Central housing of a 28 V servo; 800 a year. Millimetres; x from mid-length, z from the lower joint face.

Covers 92×45 (corner R3) close it at z=0 and z=45, each on a 2.2 cord seal and M3 screws at (±43, ±19.5); top dowels Ø2×8 at (-12, 17.8) and (10.5, -17.8). Four lugs on the lower cover, 2.5 high, guide it into the corners of the opening; the one at +x, -y stands 2 further in. Gears turn above z=37: Ø35 at x=0, Ø31.6 at x=20 from z=40.4, Ø37.2 at x=-24 from z=44.3. With tops at z=37: a 22×7 bearing at x=-24 carrying 1.1 kN, and a Ø6 pin foot, 10 long, at x=0 carrying 1 kN. At x=20 a Ø24 bracket sits at z=36.2, and a hot Ø28×30 motor hangs from z=34.6: Ø10 pilot, M2.5 screws at y=±9.5, 2 mm dowel 9.5 further out. M2 screws hold a board 36.6 wide at z=2.1, at x=-25.5 and 8, y=±15.7, and an angle-sensor board at z=25, at x=-24±13.75. It reads a magnet on the output shaft, in a Ø7.7 holder that reaches down to z=27.8. M12×1.5 cable gland at x=-46, z=18.5. IP67.

Bearing, pin and motor must line up, so their seats belong in one solid deck. I mill the case from 6061-T6 billet; 800 a year doesn't call for a casting tool, and the alloy carries the motor's heat.

The motor gets a 28.2 mm bore. Six grooves, 3 mm wide at 5.4 mm pitch, run 1.5 mm deep along the electronics and down to a 16 mm radius round the motor, leaving 1.9 mm of wall. The top groove stops at 18.5 mm, for the gear above the motor.

The deck is pocketed from above to z = 27.5, over a ceiling at 25, with a 6 mm spine left between the seats. At the top the inner wall stands 3.1 mm in from the outside, which clears the large gear by 0.3 mm at the end.

Each joint has a rebate 1.75 mm deep, so the 2.2 mm cord is squeezed by a fifth. It passes inside the screws, which then need no seals.

The part in CadQuery (millimetres):

```python
"""Middle case."""

import math
import cadquery as cq

LENGTH, WIDTH, CORNER_R = 92, 45, 3
CASE_H = 45
EDGE_BREAK = 0.5
LEAD_IN = 0.3
SCREW_X, SCREW_Y = LENGTH / 2 - CORNER_R, WIDTH / 2 - CORNER_R
CORNER_SCREWS = [(sx * SCREW_X, sy * SCREW_Y) for sx in (-1, 1) for sy in (-1, 1)]
M2, M2_5, M3 = 2, 2.5, 3
TAP_DRILL = {M2: 1.6, M3: 2.5}
CLEARANCE = {M2_5: 2.9}
DRILL_POINT = 140
OUTPUT_X = -24
MIDDLE_X = OUTPUT_X + 24
MOTOR_X = MIDDLE_X + 20  # the motor and gear 2 above it
LOWER_RELIEF_D = 18
RING_RELIEF = 0.3
GROOVES, GROOVE_W, GROOVE_PITCH, TOP_BAND = 6, 3, 5.4, 5
GROOVE_Z = [CASE_H - TOP_BAND - GROOVE_W - k * GROOVE_PITCH for k in range(GROOVES)]
GROOVE_DEPTH, CORE_CORNER_R, CORE_SHOULDER_X, CORE_SHOULDER_R, CORE_MOTOR_R = 1.5, 10, 7, 12, 16
TOP_CORE_R = 18.5  # the top groove leaves room for wheel 2
SHALLOW_Z, SHALLOW_DEPTH, SHALLOW_HALF = GROOVE_Z[-1] - GROOVE_PITCH, 1, 33
SAW_R = 25  # the grooves run out with this radius
GLAND_Z = 18.5
GLAND_THREAD = 12
GLAND_LAND_R, LAND_RUN_OUT = 8.5, 15  # grooves that would cross the gland's seat stop at this angle round the core
DECK_Z, WHEEL_ROOM_Z, RIM, TOP_RIM = 37, 42, 3.5, 3.1
DECK_POCKET_Z, DECK_POCKET_R, SPINE_W, DECK_RIB = 27.5, 2.7, 6, 2.5
DECK_BEARING_BOSS_D, DECK_PIN_BOSS_D, CORE_WALL = 27, 13, 2
CEILING_Z, BOARD_ROOM_Z, BOARD_SEAT_Z = 25, 8.3, 2.1
GLAND_WALL, BAY_R, POST_R = 5, 5.3, 3
SENSOR_HOLE_D, SENSOR_SCREW_PITCH, SENSOR_TAP_TOP, SENSOR_ACCESS_D = 11, 27.5, CEILING_Z + 5.2, 3
LID_TAP_DEPTH, BOARD_TAP_DEPTH, BOARD_DRILL_DEPTH = 7.5, 5.1, 5.8
DOWEL_D, DOWEL_L, DOWEL_LAND_R = 2, 8, 2.3  # ISO 2338 m6
DOWELS = [(-12, 17.8), (10.5, -17.8)]  # the cover goes on one way only
DOWEL_DRILL_D = 1.85
REAM_RUN_OUT = 0.7
GASKET_DEPTH = 1.75
GASKET_INSET = 2.3
GASKET_WINDOW = 75  # the length that shows on each side
GASKET_CUT, GASKET_BEND_R, PAD_TIP = 8.9, 3, 1.3  # its way across the corners
CORNER_KEY = 2  # one corner stands further in, and so does the bottom cover's lug there, so that this cover goes on one way only
PRESS = 0.02
MIDDLE_PIN_D = 6
MIDDLE_PIN_FOOT = 10
REAM_STOCK = 0.2
REAM_STOP = 0.5
BRIDGE_D = 24
BRIDGE_SUNK = 0.8
LOWER_BEARING_D, LOWER_BEARING_W = 22, 7
MOTOR_BORE_D = 28.2
MOTOR_PILOT_D = 10
MOTOR_SCREW_PITCH = 19
MOTOR_DECK_T = 2.4
MOTOR_SEAT_Z = DECK_Z - MOTOR_DECK_T  # in the middle case
MOTOR_SCREWS = [(MOTOR_X, side * MOTOR_SCREW_PITCH / 2) for side in (-1, 1)]
MOTOR_DOWEL, MOTOR_DOWEL_HOLE_D = (MOTOR_X + MOTOR_SCREW_PITCH / 2, 0), 2.2  # tight in the bridge, it clocks bridge and motor to the deck
BOARD_SCREWS = [(x, side * 15.7) for x in (-25.5, 8) for side in (-1, 1)]
SENSOR_SCREWS = [(OUTPUT_X + side * SENSOR_SCREW_PITCH / 2, 0) for side in (-1, 1)]


def level(z):
    return cq.Workplane("XY", origin=(0, 0, z))


def polar(radius, degrees):
    return radius * math.cos(math.radians(degrees)), radius * math.sin(math.radians(degrees))


def with_corners(sketch, radius):
    """A pocket's outline with the radius that a cutter leaves in its corners."""
    rounded = cq.Sketch()
    for face in sketch.reset().clean().faces().vals():
        for core in face.outerWire().offset2D(-radius):
            for wire in core.offset2D(radius):
                rounded.face(wire)
    return rounded


def drilled(*steps, point=True, lead_in=0):
    """The room of a hole that goes down from z = 0: (diameter, depth) steps, the drill's point and the lead-in chamfer."""
    rim, top = [(0, 0)], 0
    if lead_in:
        rim.append((steps[0][0] / 2 + lead_in, 0))
        top = lead_in
    for d, depth in steps:
        rim += [(d / 2, -top), (d / 2, -depth)]
        top = depth
    tip = steps[-1][0] / 2 / math.tan(math.radians(DRILL_POINT / 2)) if point else 0
    rim.append((0, -top - tip))
    return cq.Workplane("XZ").polyline(rim).close().revolve(360, (0, 0, 0), (0, 1, 0))


def from_above(spots, z, hole):
    return level(z).pushPoints(spots).eachpoint(lambda spot: hole.val().moved(spot), True)


def from_below(spots, z, hole):
    return from_above(spots, z, hole.rotate((0, 0, 0), (1, 0, 0), 180))


def corner_cut(inset):
    return GASKET_CUT - (inset - GASKET_INSET) * (2 - math.sqrt(2))


def octagon(inset, radius=0):
    """The case's outline, set in and cut across the corners to pass inside the screws."""
    outline = (
        cq.Sketch()
        .rect(LENGTH - 2 * inset, WIDTH - 2 * inset)
        .vertices()
        .chamfer(corner_cut(inset))
        .reset()
    )
    if radius:
        outline.vertices().fillet(radius).reset()
    return outline


def keyed_opening(sharp=False):
    cut = corner_cut(RIM)
    outline = (
        cq.Sketch()
        .rect(LENGTH - 2 * RIM, WIDTH - 2 * RIM)
        .vertices("<X or >Y")
        .chamfer(cut)
        .reset()
        .vertices(">X and <Y")
        .chamfer(cut + CORNER_KEY * math.sqrt(2))
        .reset()
    )
    if not sharp:
        outline.vertices().fillet(BAY_R).reset()
    return outline


def less_dowel_lands(sketch):
    lands = [(x, y + math.copysign(DOWEL_LAND_R, y)) for x, y in DOWELS]
    return sketch.push(lands).slot(2 * DOWEL_LAND_R, 2 * DOWEL_LAND_R, angle=90, mode="s").reset()


def core_outline(inset=0, nose_r=CORE_MOTOR_R):
    """The floor of the cooling grooves: shallow along the electronics, close round the motor."""
    half, left = WIDTH / 2 - GROOVE_DEPTH, GROOVE_DEPTH - LENGTH / 2
    corner_x, corner_y = left + CORE_CORNER_R, half - CORE_CORNER_R
    shoulder_y = half - CORE_SHOULDER_R
    dx, dy = MOTOR_X - CORE_SHOULDER_X, -shoulder_y
    normal = math.degrees(math.atan2(dy, dx) + math.acos((CORE_SHOULDER_R - nose_r) / math.hypot(dx, dy)))
    nose_x, nose_y = polar(nose_r - inset, normal)
    bend_x, bend_y = polar(CORE_SHOULDER_R - inset, normal)

    outline = cq.Sketch().arc((MOTOR_X, 0), nose_r - inset, -normal, 2 * normal)
    for side, bend_from, corner_from in (1, normal, 90), (-1, -90, 180):
        outline = (
            outline
            .segment((MOTOR_X + nose_x, side * nose_y), (CORE_SHOULDER_X + bend_x, side * (shoulder_y + bend_y)))
            .arc((CORE_SHOULDER_X, side * shoulder_y), CORE_SHOULDER_R - inset, bend_from, 90 - normal)
            .segment((CORE_SHOULDER_X, side * (half - inset)), (corner_x, side * (half - inset)))
            .arc((corner_x, side * corner_y), CORE_CORNER_R - inset, corner_from, 90)
        )
    return outline.segment((left + inset, corner_y), (left + inset, -corner_y)).assemble()


def land_run_out():
    """Where the grooves beside the gland leave the core, and the centre of their run-out, on the +y side."""
    centre = cq.Vector(GROOVE_DEPTH - LENGTH / 2 + CORE_CORNER_R, WIDTH / 2 - GROOVE_DEPTH - CORE_CORNER_R)
    return [centre + cq.Vector(*polar(radius, 180 - LAND_RUN_OUT)) for radius in (CORE_CORNER_R, CORE_CORNER_R + SAW_R)]


def meets_gland(groove_z):
    return groove_z < GLAND_Z + GLAND_LAND_R and groove_z + GROOVE_W > GLAND_Z - GLAND_LAND_R


def groove(beside_gland, nose_r):
    cut = cq.Sketch().rect(LENGTH + 2, WIDTH + 2).face(core_outline(0, nose_r), mode="s")
    if beside_gland:
        leaves, centre = land_run_out()
        cut = (
            cut.push([(leaves.x - LENGTH / 2, 0)])
            .rect(LENGTH, 2 * leaves.y, mode="s")
            .reset()
            .push([(centre.x, centre.y), (centre.x, -centre.y)])
            .circle(SAW_R)
            .reset()
            .clean()
        )
    return cut


def gasket_groove():
    rebate = cq.Sketch().rect(LENGTH, WIDTH).face(octagon(GASKET_INSET, GASKET_BEND_R), mode="s")
    # The four lands on which the covers seat, outside the gasket
    window, y = GASKET_WINDOW / 2, WIDTH / 2 - PAD_TIP
    across = window + y - (LENGTH / 2 - PAD_TIP)
    pad = [
        (window, WIDTH / 2),
        (window, y),
        (LENGTH / 2 - PAD_TIP, across),
        (LENGTH / 2, across),
        (LENGTH / 2, WIDTH / 2),
        (window, WIDTH / 2),
    ]
    for sx in (-1, 1):
        for sy in (-1, 1):
            rebate = rebate.polygon([(sx * px, sy * py) for px, py in pad], mode="s")
    return rebate


def wheel_room():
    return with_corners(less_dowel_lands(octagon(TOP_RIM)), DECK_POCKET_R)


def deck_room():
    room = less_dowel_lands(octagon(RIM)).face(core_outline(CORE_WALL, TOP_CORE_R), mode="i")
    return with_corners(room, DECK_POCKET_R)


def deck_pockets():
    """Lightening pockets that leave a spine under the three axes and a rib across the bearing."""
    pockets = (
        deck_room()
        .rect(LENGTH, SPINE_W, mode="s")
        .push([(OUTPUT_X, 0)])
        .circle(DECK_BEARING_BOSS_D / 2, mode="s")
        .rect(DECK_RIB, WIDTH, mode="s")
        .reset()
        .push([(MIDDLE_X, 0)])
        .circle(DECK_PIN_BOSS_D / 2, mode="s")
        .reset()
        .push([(MOTOR_X, 0)])
        .circle(CORE_MOTOR_R, mode="s")
        .reset()
        .push([(CORE_SHOULDER_X + LENGTH / 2, 0)])
        .rect(LENGTH, WIDTH, mode="s")
        .reset()
    )
    return with_corners(pockets, DECK_POCKET_R)


def less_posts(sketch):
    posts = [(x, y + math.copysign(POST_R, y)) for x, y in BOARD_SCREWS]
    return sketch.push(posts).slot(2 * POST_R, 2 * POST_R, angle=90, mode="s").reset()


def board_room():
    return with_corners(less_posts(keyed_opening(sharp=True)), BAY_R)


def electronics_bay():
    left = GLAND_WALL - LENGTH / 2
    bay = (
        less_posts(octagon(RIM))
        .push([((left + CORE_SHOULDER_X) / 2, 0)])
        .rect(CORE_SHOULDER_X - left, WIDTH, mode="i")
        .reset()
        .push([(MOTOR_X, 0)])
        .circle(CORE_MOTOR_R, mode="s")
        .reset()
    )
    return with_corners(bay, BAY_R)


output, middle, motor = [(OUTPUT_X, 0)], [(MIDDLE_X, 0)], [(MOTOR_X, 0)]
case = cq.Workplane("XY").box(LENGTH, WIDTH, CASE_H, centered=(True, True, False)).edges("|Z").fillet(CORNER_R)

# Cooling grooves
for z in GROOVE_Z:
    outline = groove(meets_gland(z), TOP_CORE_R if z == GROOVE_Z[0] else CORE_MOTOR_R)
    case = case.cut(level(z).placeSketch(outline).extrude(GROOVE_W))
case = case.cut(
    level(SHALLOW_Z)
    .rarray(1, WIDTH + 2 * (SAW_R - SHALLOW_DEPTH), 1, 2)
    .slot2D(2 * SHALLOW_HALF + 2 * SAW_R, 2 * SAW_R)
    .extrude(GROOVE_W)
)

# Gasket rebates and corner screws
for z in (0, CASE_H - GASKET_DEPTH):
    case = case.cut(level(z).placeSketch(gasket_groove()).extrude(GASKET_DEPTH))
case = case.cut(level(CASE_H).pushPoints(CORNER_SCREWS).circle(M3 / 2).extrude(-TOP_BAND))
case = case.cut(from_below(CORNER_SCREWS, 0, drilled((M3, LID_TAP_DEPTH), (TAP_DRILL[M3], GROOVE_Z[-1]), point=False)))

# Gear deck
for outline, floor in (wheel_room(), WHEEL_ROOM_Z), (deck_room(), DECK_Z), (deck_pockets(), DECK_POCKET_Z):
    case = case.cut(level(floor).placeSketch(outline).extrude(CASE_H))

# Rooms of the boards and the motor
for outline, ceiling in (keyed_opening(), BOARD_SEAT_Z), (board_room(), BOARD_ROOM_Z), (electronics_bay(), CEILING_Z):
    case = case.cut(level(0).placeSketch(outline).extrude(ceiling))
motor_bore = drilled((MOTOR_BORE_D, MOTOR_SEAT_Z - BOARD_ROOM_Z), point=False, lead_in=EDGE_BREAK)
case = case.cut(from_below(motor, BOARD_ROOM_Z, motor_bore), clean=False)
board_tap = drilled((M2, BOARD_TAP_DEPTH), (TAP_DRILL[M2], BOARD_DRILL_DEPTH))
case = case.cut(from_below(BOARD_SCREWS, BOARD_SEAT_Z, board_tap), clean=False)

# Seats of the lower bearing, the middle pin, the bridge, the motor and the dowels
bearing_seat = drilled(
    (LOWER_BEARING_D - PRESS, LOWER_BEARING_W),
    (LOWER_RELIEF_D, LOWER_BEARING_W + RING_RELIEF),
    (SENSOR_HOLE_D, DECK_Z - CEILING_Z),
    point=False,
    lead_in=LEAD_IN,
)
case = case.cut(from_above(output, DECK_Z, bearing_seat), clean=False)
pin_seat = drilled(
    (MIDDLE_PIN_D, MIDDLE_PIN_FOOT - REAM_STOP),
    (MIDDLE_PIN_D - REAM_STOCK, MIDDLE_PIN_FOOT),
    point=False,
    lead_in=LEAD_IN,
)
case = case.cut(from_above(middle, DECK_Z, pin_seat), clean=False)
bridge_seat = drilled((BRIDGE_D, BRIDGE_SUNK), (MOTOR_PILOT_D, MOTOR_DECK_T), point=False, lead_in=LEAD_IN)
case = case.cut(from_above(motor, DECK_Z, bridge_seat), clean=False)
motor_screws = level(DECK_Z).pushPoints(MOTOR_SCREWS).circle(CLEARANCE[M2_5] / 2).extrude(-MOTOR_DECK_T)
case = case.cut(motor_screws, clean=False)
motor_dowel = level(DECK_Z).pushPoints([MOTOR_DOWEL]).circle(MOTOR_DOWEL_HOLE_D / 2).extrude(-MOTOR_DECK_T)
case = case.cut(motor_dowel, clean=False)
dowel_seat = drilled((DOWEL_D, DOWEL_L / 2), (DOWEL_DRILL_D, DOWEL_L / 2 + REAM_RUN_OUT), lead_in=LEAD_IN)
case = case.cut(from_above(DOWELS, CASE_H, dowel_seat), clean=False)

# The sensor board's holes are tapped from the deck
sensor_access = level(DECK_Z).pushPoints(SENSOR_SCREWS).circle(SENSOR_ACCESS_D / 2).extrude(SENSOR_TAP_TOP - DECK_Z)
case = case.cut(sensor_access, clean=False)
sensor_taps = level(DECK_Z).pushPoints(SENSOR_SCREWS).circle(M2 / 2).extrude(-DECK_Z)
case = case.cut(sensor_taps, clean=False)

# Thread of the cable gland
gland = cq.Workplane("YZ", origin=(-LENGTH / 2, 0, GLAND_Z)).circle(GLAND_THREAD / 2).extrude(GLAND_WALL)
case = case.cut(gland, clean=False)

result = case
```
